A 22 g six-rotor toy needs a propeller that turns anticlockwise seen from above, 600,000 a year. It goes straight on a motor shaft of 0.8 mm diameter that ends 4.6 mm above the motor's top face. Take that face as the datum. A fixed collar with a 4.2 mm hole surrounds the shaft up to 1.2 mm, and nothing may rub on it.

The next shafts are 35 mm away and carry propellers of the same diameter. Each propeller should lift 10 g at 43,000 rpm on about 0.3 mN m; the motor stalls at 1.1 mN m. Owners crash these toys often. They pull broken propellers off with a lever 1.2 mm thick, slid in above the collar, and push new ones on by hand.

Two blades of 32 mm diameter leave 3 mm to the neighbouring tips. PA6 bends in a crash where a brittle plastic would snap, and injection moulding in eight cavities suits 600,000 a year.

The blades are flat below and cambered above. Pitch falls from 24° near the hub to 11° at the tip, because the tip moves faster. At 43,000 rpm a blade pulls with 0.032 g x 8.3 mm x (4,500 rad/s)² = 5.4 N, or 3.4 MPa on the 1.6 mm² at the hub.

The stem is 2.9 mm across and clears the collar's hole by 0.65 mm. Its foot stands 0.7 mm above the motor, and about 1.8 mm stays free under the blades for the lever.

Three flats in the bore guide the shaft at 0.81 mm, then grip it on 0.75 mm over the last 1.8 mm. An estimated 10 N of grip at 0.4 mm radius holds 4 mN m, above the stall torque.

The model, in build123d:

```python
"""Anticlockwise propeller. z = 0 is the foot of its stem, 0.7 mm above the motor's top face."""

import math
from build123d import *

DRAFT = 1
PIP_D = 1.0
PIP_H = 0.2
STEM_D = 2.9
HUB_D = 3.2
HUB_H = 5.5
DOME_H = 1.5
BLADE_H = 3.25
BLADE_LAND = 0.3
BLADE = [(0.7, 2.3, 25, 0.8), (3, 3.1, 24, 0.75), (6, 4.2, 21, 0.7), (9, 4.6, 17, 0.65), (12, 4.2, 14, 0.6), (14.3, 3.1, 12, 0.55), (15.5, 1.8, 11, 0.45), (16, 0.6, 11, 0.35)]  # thick enough to fill
BORE_D, BORE_DEPTH, BORE_LEAD_IN = 0.9, 3.9, 0.15
FLATS_MOUTH_D, FLATS_LAND_D, FLATS_LAND_L, FLATS_RAMP_L = 0.81, 0.75, 1.8, 0.3  # three flats in the bore guide the 0.8 mm motor shaft, and their lands hold it with 10 to 30 N
STANDING = (Align.CENTER, Align.CENTER, Align.MIN)


def lean(height, angle):
    """How far a face with that draft leans over that height."""
    return height * math.tan(math.radians(angle))


def pip():
    """A low dome on z = 0, with a short root under it."""
    radius = (PIP_D**2 / 4 + PIP_H**2) / (2 * PIP_H)
    with BuildPart() as dome:
        with Locations((0, 0, PIP_H - radius)):
            Sphere(radius, rotation=(90, 0, 0))
        split(bisect_by=Plane.XY.offset(-PIP_H), keep=Keep.TOP)
    return dome.part


def blade(spin):
    """One blade along +x: flat below and cambered above, its leading edge high."""
    with BuildPart() as wing:
        for radius, chord, pitch, thickness in BLADE:
            rise, low = spin * chord / 2 * math.tan(math.radians(pitch)), BLADE_H - BLADE_LAND / 2
            with BuildSketch(Plane.YZ.offset(radius)):
                with BuildLine():
                    left, right = (-chord / 2, low - rise + BLADE_LAND), (chord / 2, low + rise + BLADE_LAND)
                    Polyline(left, (-chord / 2, low - rise), (chord / 2, low + rise), right)
                    Spline(right, (0, low + thickness), left)
                make_face()
        loft()
    return wing.part


spin = 1

with BuildPart() as bore:
    land = BORE_DEPTH - FLATS_LAND_L
    for height, across in ((0, FLATS_MOUTH_D), (land - FLATS_RAMP_L, FLATS_MOUTH_D), (land, FLATS_LAND_D), (BORE_DEPTH, FLATS_LAND_D)):
        with BuildSketch(Plane.XY.offset(height)):
            RegularPolygon(across / 2, 3, major_radius=False)
    loft(ruled=True)
    Cylinder(BORE_D / 2, BORE_DEPTH, align=STANDING, mode=Mode.INTERSECT)
with BuildPart() as prop:
    with BuildSketch(Plane.XZ):
        with BuildLine():
            waist = BLADE_H - 0.8
            neck = waist - 3 * (HUB_D - STEM_D)
            dome = EllipticalCenterArc((0, HUB_H - DOME_H), HUB_D / 2, DOME_H, start_angle=0, arc_size=90)
            Polyline(dome @ 1, (0, BORE_D / 2 + BORE_LEAD_IN), (BORE_D / 2 + BORE_LEAD_IN, 0), (STEM_D / 2 - lean(neck, DRAFT), 0), (STEM_D / 2, neck), (HUB_D / 2, waist), dome @ 0)
        make_face()
    revolve(axis=Axis.Z)
    with PolarLocations(0, 2):
        add(blade(spin))
        if spin < 0:
            radius, _, pitch, _ = BLADE[1]
            with Locations(Location((radius, 0, BLADE_H - BLADE_LAND / 2), (180 - pitch, 0, 0))):
                add(pip())
    add(bore.part, mode=Mode.SUBTRACT)

result = prop.part
```
